Inside a power chuck, this ring slides along the axis and drives four jaws in and out. Depths run back from its forward stop in the body.

- Body bore 116 mm; stroke 16 mm back.
- Four jaw hooks at 90°, reaching 40 mm deep. Wings 32 mm wide and 9.94 mm thick on a 14 mm web with 3 mm roots. Their inner faces lean 13° outward to the rear, at 32.9 mm radius at depth 0.
- Draw nut: 68 mm diameter from 17 mm back, with a 74 mm collar from 28 to 32 mm.
- Retaining ring: seats at 32 mm, eight M8 on 97 mm, entering 12.2 mm.
- Fixed sleeve, 55.8 mm outside, ending 16 mm deep; it must stay lapped.
- Pull 34.3 kN from the ring. Each hook pulls outward with 27 kN, or 54 kN on uneven stock.
- Greased every shift; 1,200 a year.

Wedge faces under load need a hard skin, so I use 20MnCr5: a forged ring, turned, grooved on an angle fixture, case-hardened and ground.

The outside is 115.94 mm and the guided rim 32 mm long. The four grooves run right through, so cutter and wheel can pass. Each is 33 mm wide and 10 mm deep behind a 20 mm throat, which clears the web and its roots. A lead-in at the front mouth catches the hooks at assembly.

The bore is 56 mm, and a 63 mm spigot stands 4 mm forward. At full stroke its end is 12 mm deep, so the sleeve still laps it by 4 mm.

Space is short. The lips thin to about 5 mm at the rear. Between a groove floor and the 74.3 mm collar recess only 39.3 - 37.15 = 2.2 mm remains. The ring's screws sit between the grooves, so the pull enters beside the lips instead of through that wall. It remains the weak spot, to be proof tested.

The part in build123d (millimetres):

```python
"""Wedge plunger.

z points forward from the rim's front face, which is depth 0 at the forward stop, so a depth is -z.
Only CAVITY_Z (that stop) and WEDGE_Z count from the body's front face.
"""

from math import radians, tan
from build123d import *

JAWS = 4
BETWEEN = 180 / JAWS  # degrees from a jaw to the middle between two jaws
PLAY = 0.06  # running play of the plunger in the body bore
EDGE, LEAD_IN = 0.5, 1  # chamfers
CAVITY_D, CAVITY_Z = 116, -26
WEDGE_ANGLE = 13
SLOPE = tan(radians(WEDGE_ANGLE))
WEDGE_AT, WEDGE_Z = 32, -22  # where the wedge face meets a jaw's inner end, chuck open
WING_W, WING_T, WEB_W, SIDE_GAP = 32, 10, 14, 0.5  # the hook's T section
WING_R = 3  # root between wing and web
SLEEVE_D = 56
PLUNGER_L = 32
SPIGOT_D, SPIGOT_L = 63, WEDGE_Z - CAVITY_Z  # laps the fixed sleeve at full stroke
GROOVE_AT, GROOVE_W, THROAT_W = WEDGE_AT + SPIGOT_L * SLOPE, WING_W + 2 * SIDE_GAP, WEB_W + 2 * WING_R
LIP_ROOT_D, LIP_ROOT_AT = 6, 7.2  # round roots of the ground lips
ENTRY_R = 1.8  # corners of the lead-in round a groove's mouth
RIM_GROOVE_W, RIM_GROOVE_DEEP = 3, 0.5  # leads grease from the wedges round the rim
NUT_D = 68
NUT_FRONT = 15
COLLAR_D = 74
COLLAR_T = 4
NUT_PLAY, NUT_FLOAT = 0.3, 0.2
RING_M = 8
RING_PCD = 97
RING_DEEP = 14
RING_SPREAD = 13.5  # degrees from the middle of a sector to its two screws
RING_ANGLES = [BETWEEN * (2 * i + 1) + side * RING_SPREAD for i in range(JAWS) for side in (-1, 1)]


def corners(sketch, *points):
    """The sketch's corners at these points."""
    return [sketch.vertices().sort_by_distance((*p, 0))[0] for p in points]


rim, bore, spigot = (CAVITY_D - PLAY) / 2, SLEEVE_D / 2, SPIGOT_D / 2
nut, collar = (NUT_D + NUT_PLAY) / 2, (COLLAR_D + NUT_PLAY) / 2
thrust, room = COLLAR_T + NUT_FLOAT - PLUNGER_L, NUT_FRONT + SIDE_GAP - PLUNGER_L
lean = PLUNGER_L * SLOPE
with BuildPart() as groove:
    for width, deep in ((GROOVE_W, WING_T), (THROAT_W, rim)):
        with BuildSketch(Plane.XZ):
            Polygon((0, 0), (lean, -PLUNGER_L), (lean + deep, -PLUNGER_L), (deep, 0), align=None)
        extrude(amount=width / 2, both=True)
    with Locations(Pos(LIP_ROOT_AT, 0, 0) * Rot(0, -WEDGE_ANGLE, 0)), GridLocations(0, GROOVE_W, 1, 2):
        Cylinder(LIP_ROOT_D / 2, 2 * (PLUNGER_L + LIP_ROOT_D))
    with BuildSketch(Plane((WING_T / 2, 0, 0), (1, 0, 0), (0, 0, -1))):  # lead-in round the mouth
        RectangleRounded(WING_T + 2 * LEAD_IN, GROOVE_W + 2 * LEAD_IN, ENTRY_R)
    extrude(amount=LEAD_IN + EDGE, taper=45)
with BuildPart() as plunger:
    with BuildSketch(Plane.XZ) as half:
        Polygon((bore, SPIGOT_L), (bore, room), (nut, room), (nut, thrust), (collar, thrust), (collar, -PLUNGER_L),
                (rim, -PLUNGER_L), (rim, 0), (spigot, 0), (spigot, SPIGOT_L), align=None)
        chamfer(corners(half, (rim, 0), (rim, -PLUNGER_L), (bore, SPIGOT_L), (spigot, SPIGOT_L), (nut, thrust)), EDGE)
        with Locations((rim, -PLUNGER_L / 2)):
            Rectangle(2 * RIM_GROOVE_DEEP, RIM_GROOVE_W, mode=Mode.SUBTRACT)
    revolve(axis=Axis.Z)
    with PolarLocations(GROOVE_AT, JAWS):
        add(groove.part, mode=Mode.SUBTRACT)
    with Locations(*[Rot(0, 0, a) * Pos(RING_PCD / 2, 0, -PLUNGER_L) for a in RING_ANGLES]):
        Hole(RING_M / 2, RING_DEEP)

result = plunger.part
```
